- Lines the right half of an open bay through a robot's upper body. Origin: the floor under the middle; x forward, right is -y.
- A left half meets it at y 0. The outer skins end at y -104, and sweep outward below height 635.
- Frame bars at both ends have M4 threads at y -9, height 830, behind 5 mm spacers that end at x ±211.5.
- Brackets 85 wide and 6 thick enter at both ends, with tops at 722 and 942. Shelves 406 long lie on them.
- A 40 mm stem enters through the ceiling at the middle. 8 mm pillars rise through the floor at x ±60, y -30.
- Ribs behind take 4.2 screws: end walls at y -72, heights 728 and 948; ceiling at x ±55, y -66; floor at x ±21, y -120.
- Dark window strips in the rear wall, 122 × 8, at heights 593, 746 and 967.
- A screw behind the front wall, y -36, height 1,023, must stay reachable.
- Wet with disinfectant; 200 a year.

Splitting the bay at its middle makes each half a shallow tub that lifts sideways off a form. The walls narrow by 1.5 degrees toward the middle, which frees the sheet and costs only 2.8 mm at each end, so the shelves still fit. A form is affordable for a piece this large.

The opening is about 422 long and 625 high at the outer face. A 6 mm radius leads into a narrow rim that covers the edge of the skins. The 3 mm ABS needs support there, so eight 5 mm holes let screws tie it to the ribs, and two more tie it to the frame.

The bracket slots are 3 mm higher and 7 mm wider than the brackets, to take up the scatter of a welded frame. The 12 mm holes in the floor leave room for a grommet round each pillar. Another 12 mm hole in the front wall lets a screwdriver reach the hidden screw with the liner in place.

CAD program (CadQuery, mm):

```python
"""Right liner."""

import math
import cadquery as cq

WALL = 3  # covers
BOND = 0.1  # glue line
PARTING = 0.8  # round a cover that comes off
ROOF_Z = 1198
ROOF_FLAT_R = 50
SKIN_Z = 486
LOOP_ROWS = [(70, 478), (98, 483), (143, 500), (192, 540), (215, 575), (236, 630), (247, 700), (250, 795), (249, 910), (246, 990),
             (237, 1060), (222, 1110), (198, 1150), (169, 1175), (135, 1189), (93, 1196), (ROOF_FLAT_R, ROOF_Z)]
SIDE_Y, SCOOP_R, SCOOP_Z = 108, 125, 635
BAY_ROWS = [(0, 552), (60, 553), (110, 560), (150, 578), (180, 611), (200, 663), (209, 740), (211, 848),
            (208, 969), (200, 1045), (180, 1104), (150, 1144), (110, 1167), (60, 1176), (0, 1177)]
BAY_DRAFT, BAY_EDGE_R = 1.5, 6
BRACE_SCREW_Y = 72
HOOD_RIB_X = 55
HOOD_RIB_SCREW_Y = 66
FOOT_POST_R = 122
FOOT_POST_ANGLE = 80
STRIP_LEVELS = (593, 746, 967)
STRIP_L = 122
STRIP_H = 8
SHELF_LEVELS = (734, 954)
SHELF_T = 12
HEAD_SCREW_Y = 36
HEAD_SCREW_Z = 1023
ACCESS_D = 12
STEM_D = 40
FOGGER_SCREW_X, FOGGER_SCREW_Y = 60, 30
GROMMET_HOLE = 12
TUBE = 15
UPRIGHT_Y = 50
FRAME_W = 2 * UPRIGHT_Y - TUBE
BRACKET_T = 6
CROSS_Z = 830
LINER_SCREW_Y = 9
LINER_HOLE = 5


def polar(r, angle):
    return r * math.cos(math.radians(angle)), r * math.sin(math.radians(angle))


def beside(curve, gap, count=60):
    """Points that run gap to the left of a curve in the XY plane."""
    points = []
    for k in range(count + 1):
        left = cq.Vector(0, 0, 1).cross(curve.tangentAt(k / count))
        points.append((curve.positionAt(k / count) + left * gap).toTuple()[:2])
    return points


def through(rows, **how):
    return cq.Edge.makeSpline([cq.Vector(*row) for row in rows], **how)


def crossing(holds, inside, outside):
    """The place between inside and outside where holds stops being true."""
    for _ in range(30):
        middle = (inside + outside) / 2
        inside, outside = (middle, outside) if holds(middle) else (inside, middle)
    return inside


def loop_curve():
    outline = through(LOOP_ROWS, tangents=[cq.Vector(1, 0.12).normalized(), cq.Vector(-1, 0)], scale=False)
    return through(beside(outline, 0, 48))


def side_y(z):
    return SIDE_Y + SCOOP_R - math.sqrt(max(SCOOP_R**2 - min(z - SCOOP_Z, 0) ** 2, 0))


def side_cut(deep=0):
    """All that lies beyond the loop's left side."""
    floor, far, top = SCOOP_Z - SCOOP_R - deep, 300, ROOF_Z + 60
    dy, dz = polar(SCOOP_R + deep, 225)
    return (
        cq.Workplane("YZ")
        .moveTo(SIDE_Y - deep, SCOOP_Z)
        .threePointArc((SIDE_Y + SCOOP_R + dy, SCOOP_Z + dz), (SIDE_Y + SCOOP_R, floor))
        .lineTo(far, floor)
        .lineTo(far, top)
        .lineTo(SIDE_Y - deep, top)
        .close()
        .extrude(far, both=True)
    )


def crease(count=400):
    """Points (x, y, z) where the front skin meets the left side, from the bottom to the roof."""
    curve = loop_curve()

    def has_room(t):
        p = curve.positionAt(t)
        return p.x - side_y(p.y) > 0

    start, end = [crossing(has_room, 0.5, outside) for outside in (0, 1)]
    spots = [curve.positionAt(start + (end - start) * (1 - math.cos(math.pi * k / count)) / 2) for k in range(count + 1)]
    return [(math.sqrt(p.x**2 - side_y(p.y) ** 2), side_y(p.y), p.y) for p in spots]


def both_ends(rows):
    return [*rows, *[(-x, z) for x, z in rows[-2:0:-1]]]


def rim_curve():
    return through(both_ends([(x, z) for x, _, z in crease(count=40)]), periodic=True)


def bay_curve(y, deep=0):
    """The bay's outline (x, z) at y; it narrows toward the middle by the liner's draft."""
    gap = (SIDE_Y - y) * math.tan(math.radians(BAY_DRAFT)) - deep
    outline = through([*both_ends(BAY_ROWS), BAY_ROWS[0]], tangents=[cq.Vector(1, 0)] * 2, scale=False)
    return through(beside(outline, gap, 64)[:-1], periodic=True, parameters=list(range(65)))


def in_spans(curve, y, count=14):
    """A closed curve (x, z) as a chain of short splines, upright at y."""
    spans = [
        through(
            [curve.positionAt((k + j / 4) / count).toTuple() for j in range(5)],
            tangents=[curve.tangentAt((k + j) / count) for j in (0, 1)],
        )
        for k in range(count)
    ]
    return cq.Wire.assembleEdges(spans).moved(cq.Location(cq.Plane.named("XZ", origin=(0, y, 0))))


def liner_body(deep=0):
    """A block behind the left liner's face."""
    bay = cq.Solid.makeLoft([in_spans(bay_curve(y, deep), y) for y in (-20, 210)], True)
    return (
        cq.Workplane("XY")
        .box(490, 210, ROOF_Z + 15 - (SKIN_Z + 10), centered=(True, True, False))
        .translate((0, 95, SKIN_Z + 10))
        .cut(side_cut(deep))
        .cut(cq.Workplane(obj=bay))
        .faces("%BSPLINE")
        .first()
        .edges()
        .filter(lambda e: e.BoundingBox().ymin > SIDE_Y / 2)
        .fillet(BAY_EDGE_R - deep)
    )


def on_bay(y, short, inside, outside):
    """The plane that touches the bay's face where short stops being true, between two places on its outline.

    The outline runs from the floor's middle (0) up the +x wall to the ceiling's middle (0.5).
    """
    curve = bay_curve(y)
    t = crossing(lambda t: short(curve.positionAt(t)), inside, outside)
    at, along = curve.positionAt(t), curve.tangentAt(t)
    return cq.Plane((at.x, y, at.y), normal=(-along.y, math.tan(math.radians(BAY_DRAFT)), along.x))


def on_floor(x, y):
    """The plane that touches the bay's floor there."""
    return on_bay(y, lambda p: p.x < x, 0, 0.25)


def on_wall(y, z):
    """The plane that touches the bay's +x wall there."""
    return on_bay(y, lambda p: p.y < z, 0, 0.5)


def on_ceiling(x, y):
    """The plane that touches the bay's ceiling there."""
    return on_bay(y, lambda p: p.x < x, 0.5, 0.35)


def bore(d, seat):
    """A drill through the wall at a seat."""
    return cq.Workplane(seat).workplane(offset=-6).circle(d / 2).extrude(9)


def slots(length, width, x0, x1, levels):
    """Rounded pockets along x."""
    return (
        cq.Workplane("YZ", origin=(x0, 0, 0))
        .pushPoints([(0, z) for z in levels])
        .rect(length, width)
        .extrude(x1 - x0)
        .edges("|X")
        .fillet(3.1)
    )


BRACE_LEVELS = [z - SHELF_T / 2 for z in SHELF_LEVELS]  # the shelves' ends hide the screws
FOOT_X, FOOT_Y = polar(FOOT_POST_R, FOOT_POST_ANGLE)
FLOOR_SEAT = cq.Plane(
    (FOOT_X, FOOT_Y, on_floor(FOOT_X, FOOT_Y).origin.z),
    normal=(*polar(math.sin(math.radians(BAY_DRAFT)), FOOT_POST_ANGLE), math.cos(math.radians(BAY_DRAFT))),
)
RIM_SEATS = [*[on_wall(BRACE_SCREW_Y, z) for z in BRACE_LEVELS], on_ceiling(HOOD_RIB_X, HOOD_RIB_SCREW_Y), FLOOR_SEAT]


def liner_half():
    rim = cq.Face.makeFromWires(in_spans(rim_curve(), PARTING / 2, 26))
    liner = (
        liner_body()
        .cut(liner_body(WALL))
        .intersect(cq.Workplane(obj=cq.Solid.extrudeLinear(rim, cq.Vector(0, 195, 0))))
        .cut(slots(STRIP_L + 4 * BOND, STRIP_H + 4 * BOND, -230, -140, STRIP_LEVELS))
        .cut(slots(FRAME_W + 7, BRACKET_T + 3, -230, 230, [z - SHELF_T - BRACKET_T / 2 for z in SHELF_LEVELS]))
        .cut(cq.Workplane("XY", origin=(0, 0, ROOF_Z - 40)).circle((STEM_D + 1) / 2).extrude(40))
        .cut(cq.Workplane("YZ", origin=(-230, LINER_SCREW_Y, CROSS_Z)).circle(LINER_HOLE / 2).extrude(460))
    )
    holes = [bore(GROMMET_HOLE, on_floor(FOGGER_SCREW_X, FOGGER_SCREW_Y)), *[bore(LINER_HOLE, seat) for seat in RIM_SEATS]]
    for hole in holes:
        liner = liner.cut(hole).cut(hole.mirror("YZ"))
    # to the head's screw: head and hood come off with the bay in place
    return liner.cut(bore(ACCESS_D, on_wall(HEAD_SCREW_Y, HEAD_SCREW_Z)))


result = liner_half().mirror("XZ")
```
